The socket of a prosthetic leg sits on the knee through an adjustable joint. This is the joint's upper half.

Datum: the centre of the knee's dome, height upward.
- Dome: radius 25 mm. On it stands a post, 19 mm in diameter up to 31.5 mm and tapering to its top at 34 mm. Its four flats slope 14° outward toward the top and are 12 mm apart at 23 mm.
- Four M8 set screws bear square on the flats at 28.5 mm. They must hold any tilt up to 7°.
- Above, the socket's clamp ring has an M36 x 1.5 thread, from 32.5 to 42.4 mm, and a roof at 45.3 mm. The fitter turns it to set the socket's direction.
- Load: 1,226 N in walking, with 60 Nm. In a fall into a squat, about 430 Nm.
- Sweat and rain. The only titanium on hand is the soft pure grade.
- 5,000 a year.

The squat decides the material. One screw, acting 29 mm from the dome's centre, must hold 430 Nm: about 15 kN. Over some 6.4 mm of M8 thread that presses the flanks at about 180 MPa on average, and at over 300 MPa on the first turn, which takes about a third. That is with the socket upright. At 7° one screw reaches some 3 mm further in, and at 14 mm long it keeps only about 4 mm of thread, at about 300 MPa on average. The fitter must swap that one for a 16 mm screw, which keeps about 6 mm. Soft pure titanium yields at 170 to 275 MPa, so I use tempered 420 stainless. It resists rain, but salty sweat can pit it, so it must be passivated after machining and looked over for pits at each service.

The body is turned and then cross-drilled for the screws. Its mouth is a ring of the dome's own 25 mm radius, between 28 and 34 mm diameter, so it seats the same at every tilt. The bore is 28 mm; at 7° the post still clears it by about 0.7 mm.

Outside, the cup widens to 43 mm to give the screws thread. Its shoulder is at 31.5 mm, 1 mm below the clamp ring, which leaves room to turn the socket. The M36 thread ends at 44 mm, short of the ring's roof, and starts from a 2.5 mm relief groove.

CAD program (CadQuery, mm):

```python
"""Socket receiver."""

import math
import cadquery as cq


def leg_of(hypotenuse, side):
    return math.sqrt(hypotenuse**2 - side**2)


DOME_R = 25
DOME_SINK = 14
PYRAMID_NECK = 12
PYRAMID_FLOOR = 9
PYRAMID_SLOPE = 14  # 15 on the standard; a 76 degree dovetail cutter
ALIGN_SCREW = 8
ALIGN_SCREW_LENGTH = 14
ALIGN_HEIGHT = 28.5
ALIGN_REACH = PYRAMID_NECK / 2 + (ALIGN_HEIGHT - DOME_SINK - PYRAMID_FLOOR) * math.tan(math.radians(PYRAMID_SLOPE))
RECEIVER_BORE, RECEIVER_SEAT, RECEIVER_SHOULDER = 28, 34, 31.5
RECEIVER_FOOT = leg_of(DOME_R, RECEIVER_SEAT / 2)
RECEIVER_CUP = [(18.6, RECEIVER_FOOT), (21.5, 30), (21.5, RECEIVER_SHOULDER)]
ANCHOR_THREAD = 36
RECEIVER_TOP = 44
RECEIVER_RELIEF = (34, RECEIVER_SHOULDER, RECEIVER_SHOULDER + 2.5)

relief_d, relief_low, relief_high = RECEIVER_RELIEF
neck = [
    (relief_d / 2, relief_low),
    (relief_d / 2, relief_high),
    (ANCHOR_THREAD / 2, relief_high),
    (ANCHOR_THREAD / 2, RECEIVER_TOP - 1),
    (ANCHOR_THREAD / 2 - 1, RECEIVER_TOP),
]
inside = [(RECEIVER_BORE / 2, RECEIVER_TOP), (RECEIVER_BORE / 2, leg_of(DOME_R, RECEIVER_BORE / 2))]

# halfway along the spherical seat, which is centred on the origin
seat_angle = (math.acos(RECEIVER_SEAT / 2 / DOME_R) + math.acos(RECEIVER_BORE / 2 / DOME_R)) / 2
seat_middle = (DOME_R * math.cos(seat_angle), DOME_R * math.sin(seat_angle))

receiver = (
    cq.Workplane("XZ")
    .polyline(RECEIVER_CUP + neck + inside)
    .threePointArc(seat_middle, (RECEIVER_SEAT / 2, RECEIVER_FOOT))
    .close()
    .revolve(360, (0, 0), (0, 1))
)

# alignment screws, square to the faces of the pyramid
slope = math.radians(PYRAMID_SLOPE)
screw_hole = (
    cq.Workplane(cq.Plane(
        origin=(ALIGN_REACH, 0, ALIGN_HEIGHT),
        xDir=(0, 1, 0),
        normal=(math.cos(slope), 0, -math.sin(slope)),
    ))
    .workplane(offset=ALIGN_SCREW_LENGTH - 12)
    .circle(ALIGN_SCREW / 2)
    .extrude(12)
)
for k in range(4):
    receiver = receiver.cut(screw_hole.rotate((0, 0, 0), (0, 0, 1), 90 * k))

result = receiver
```
